Design the fixed end of a seeder lift: one part on each side of a field robot, 60 a year, carrying the pivots of two parallel arms. Take the lower pivot as datum; the upper one is 176 mm straight above it. The frame's cross member, 90 mm high and 50 deep, has its rear face 65 mm forward of the pivots and its underside 168 mm above the datum.

Each pivot pin has a 20 mm shoulder that bears on the part's inboard face, then a fitted seat 13 mm in diameter and 9 long, and an M12 nut outside. The arms swing 2.5 mm inboard of that face. If the seeder snags, the lift's ram pushes the lower pin forward with 5 kN. It works outdoors, in dust and wet.

The 9 mm seat must lie wholly in the plate, and the nut must still clamp on steel, so I take 10 mm S355. Under 5 kN the seat presses on its hole with 5,000 / (13 × 9) = 43 MPa.

The plate is laser-cut with a step that fits the corner of the cross member. It runs 82 mm up the rear face and 44 mm along the underside, so the weld holds in two directions. Just below the member the plate is 144 mm wide. There the ram's push bends it with 5 kN × 168 mm, which gives 24 MPa. From there it tapers to 80 mm at the foot, where little moment is left.

The two 13 mm holes are drilled and reamed after cutting, since a laser edge is too rough for a fitted pin. The faces round them stay free of paint, so the joint doesn't settle.

The part in CadQuery (millimetres):

```python
"""Lift hanger."""

import cadquery as cq

FRAME_TOP = 1078
RAIL_H = 90
RAIL_W = 50
FRAME_UNDER = FRAME_TOP - RAIL_H
CROSS_X = (-960, -740, 565, 790)
ARM_BASE = (475, 820)
ARM_RISE = 176
LIFT_T = 10
PIN_SEAT = 13  # reamed, for the pins' fitted seats


def above(point):
    return point[0], point[1] + ARM_RISE


face = CROSS_X[2] - RAIL_W / 2
corners = [(face, 1070), (440, 1035), (440, 785), (520, 785), (face + 44, FRAME_UNDER), (face, FRAME_UNDER)]

# Sketched in machine points (x, z), with the part's origin at ARM_BASE
result = (
    cq.Workplane("XZ", origin=(-ARM_BASE[0], 0, -ARM_BASE[1]))
    .polyline(corners)
    .close()
    .pushPoints([ARM_BASE, above(ARM_BASE)])
    .circle(PIN_SEAT / 2)
    .extrude(LIFT_T / 2, both=True)
    .edges("|Y")
    .edges(cq.selectors.NearestToPointSelector((440 - ARM_BASE[0], 0, 1035 - ARM_BASE[1])))
    .fillet(25)
    .edges("|Y")
    .edges("<Z")
    .fillet(30)
)
```
